Close the underside of a micro servo that passes through a 13.7×6.4 mm frame opening, notched at the cable end for the hood. In mm from the centre of the case's underside, x away from the cable, it meets a 13.5×6.2 body at z 4.3, which brings 0.8×0.8 dowels at (5.9, 2.25) and (-5.9, -2.25), 1.15 posts down to z 2.1 at (-0.5, ±1.8), a 4 mm motor at (2.22, -0.34) ending at z 3, and a hood 2.8 wide that stands 0.6 out from the cable end, with a tongue behind it, 1.94 wide, that reaches in to x -5.8 and presses on the lead, three 0.6 wires side by side. It also holds an 11.2×3.9×0.4 board, underside at z 1.65, with a capacitor below it at (0.3, 0.45), and takes two 0.8 screws: one from above at (-5.9, 2.25), tip at z 2, and one from below at (5.9, -2.25) with a 1.65 head; 300,000 are needed yearly.

Board and lead go in from the rim, so the cover is a plain ABS tray whose core draws straight out. Its walls are 1.05 mm and its floor 0.95 mm.

A shelf 0.4 mm wide carries the board's edge, and the floor dips 0.15 mm under the capacitor. The motor stands off centre, so part of its rim lies over the side wall. A niche there ends 0.05 mm below the can and stops it sinking onto the board.

The lead's slot is 2 mm wide and open up to the rim, so a wired lead is laid in and not threaded. A 26° ramp takes it down through the floor, and the hood closes on it.

The screw from above cuts its thread in a 0.64 mm pilot, over 2.3 mm. The other passes through a 0.85 mm hole, with its head sunk 0.2 mm. Dowel sockets have 0.1 mm of play.

The part in build123d (millimetres):

```python
"""Bottom cover."""

import math
from build123d import *

LENGTH, WIDTH, HEIGHT = 13.5, 6.2, 16
CORNER_R = 1.1
FOOT_R = 0.25
LOWER_SEAM = 4.3
DRAFT = 0.6
WALL = 1.05
FLOOR = 0.95
ROOM_CHAMFER, ROOM_R = 1, 0.3
DIMPLE_D = 1.35
HOOD_PROUD = 0.6
HOOD_X = -LENGTH / 2 - HOOD_PROUD
CHANNEL_WIDE = 2
RAMP_X, RAMP_ANGLE, RAMP_END = -4.75, 26, 0.25  # the lead's way down through the floor, and the floor's last thickness
FOOT_MARK_AT, FOOT_MARK_DEEP = (-3.6, 0), 0.04
HEAD_SINK, HEAD_SINK_D = 0.2, 1.8  # the lower screw's head lies this far in
SHELF = 0.4  # carries the board
CORNER_X, CORNER_Y = 5.9, 2.25
UPPER_SCREW_AT, LOWER_SCREW_AT = (-CORNER_X, CORNER_Y), (CORNER_X, -CORNER_Y)
DOWELS_AT = [(CORNER_X, CORNER_Y), (-CORNER_X, -CORNER_Y)]
DOWEL_D, DOWEL_LONG, DOWEL_PLAY = 0.8, 0.8, 0.1
SCREW_LONG = 14
CLEARANCE_D, PILOT_D, PILOT_SPARE = 0.85, 0.64, 0.6
CENTRES = 2.82  # from the output's axis to the gear pin, and from the pin to the motor's axis
END_PLAY = 0.05
STACK_PLAY = 0.1
OUTPUT_AT = (-3.4, 0)
PIN_AT = (OUTPUT_AT[0] + CENTRES, 0)
MOTOR_BEARING = -7  # the motor's direction from the gear pin, in degrees from +x
MOTOR_AT = (PIN_AT[0] + CENTRES * math.cos(math.radians(MOTOR_BEARING)), CENTRES * math.sin(math.radians(MOTOR_BEARING)))
MOTOR_D = 4
MOTOR_LONG = 7
MOTOR_FRONT = 10
BOARD_THICK = 0.4
BOARD_Z = 1.65
BOARD_TOP = BOARD_Z + BOARD_THICK
POST_D, POSTS_AT = 1.15, [(-0.5, 1.8), (-0.5, -1.8)]  # keep it down on its shelf
BULK_AT, DIP_WIDE, DIP_LONG, DIP_DEEP = (0.3, 0.45), 1.1, 1.6, 0.15  # the floor dips under the supply capacitor
UP, DOWN = (Align.CENTER, Align.CENTER, Align.MIN), (Align.CENTER, Align.CENTER, Align.MAX)


def level(z):
    return Plane.XY.offset(z)


def ramp(x, over=0):
    """A point (x, z) on the lead's ramp, or so far over it, measured square to it."""
    slope = math.radians(RAMP_ANGLE)
    return x, FLOOR + (x - RAMP_X) * math.tan(slope) + over / math.cos(slope)


def octagon(inset):
    """The room inside the walls, its corners cut off for screws and dowels."""
    with BuildSketch() as outline:
        Rectangle(LENGTH - 2 * WALL - 2 * inset, WIDTH - 2 * WALL - 2 * inset)
        chamfer(outline.vertices(), ROOM_CHAMFER - inset * (2 - math.sqrt(2)))
        fillet(outline.vertices(), ROOM_R)
    return outline.sketch


def bottom_cover_room():
    """All that is hollow from the bottom cover's rim."""
    outline, under_board = octagon(0), octagon(SHELF)
    ramp_foot = RAMP_X - (FLOOR - RAMP_END) / math.tan(math.radians(RAMP_ANGLE))
    with BuildPart() as room:
        with BuildSketch(level(LOWER_SEAM)):  # the slot for lead and hood, open from the rim to the ramp
            with Locations((RAMP_X, 0)):
                Rectangle(RAMP_X - HOOD_X, CHANNEL_WIDE, align=(Align.MAX, Align.CENTER))
        extrude(amount=-LOWER_SEAM, taper=DRAFT)
        with BuildSketch(Plane.XZ):
            Polygon((ramp_foot, 0), (RAMP_X, 0), ramp(RAMP_X), ramp(ramp_foot), align=None)
        extrude(amount=CHANNEL_WIDE, both=True, mode=Mode.SUBTRACT)
        extrude(level(LOWER_SEAM) * outline, amount=BOARD_Z - LOWER_SEAM, taper=DRAFT)
        extrude(level(BOARD_Z) * under_board, amount=FLOOR - BOARD_Z)
        with Locations((*BULK_AT, FLOOR)):
            Box(DIP_WIDE, DIP_LONG, DIP_DEEP, align=DOWN)
        with Locations(level(LOWER_SEAM)):
            with Locations(MOTOR_AT):  # the floor of this niche lies under the can's rim, so the motor can't sink onto the board
                Cylinder(MOTOR_D / 2 + 0.1, LOWER_SEAM - MOTOR_FRONT + MOTOR_LONG + END_PLAY, align=DOWN)
            with Locations(*POSTS_AT):
                Cylinder((POST_D + DOWEL_PLAY) / 2, LOWER_SEAM - BOARD_TOP + STACK_PLAY, align=DOWN)
            with Locations(*DOWELS_AT):
                Cylinder((DOWEL_D + DOWEL_PLAY) / 2, DOWEL_LONG + 0.2, align=DOWN)
            with Locations(UPPER_SCREW_AT):
                Cylinder(PILOT_D / 2, LOWER_SEAM - HEIGHT + SCREW_LONG + PILOT_SPARE, align=DOWN)
            with Locations(LOWER_SCREW_AT):
                Cylinder(CLEARANCE_D / 2, LOWER_SEAM - HEAD_SINK, align=DOWN)
    return room.part


room = bottom_cover_room()
with BuildPart() as cover:
    with BuildSketch(level(LOWER_SEAM)):
        RectangleRounded(LENGTH, WIDTH, CORNER_R)
    extrude(amount=-LOWER_SEAM, taper=DRAFT)
    fillet(cover.edges().group_by(Axis.Z)[0], FOOT_R)
    with Locations(FOOT_MARK_AT):
        Cylinder(DIMPLE_D / 2, FOOT_MARK_DEEP, align=UP, mode=Mode.SUBTRACT)
    with Locations(LOWER_SCREW_AT):
        Cylinder(HEAD_SINK_D / 2, HEAD_SINK, align=UP, mode=Mode.SUBTRACT)
    add(room, mode=Mode.SUBTRACT)

result = cover.part
```
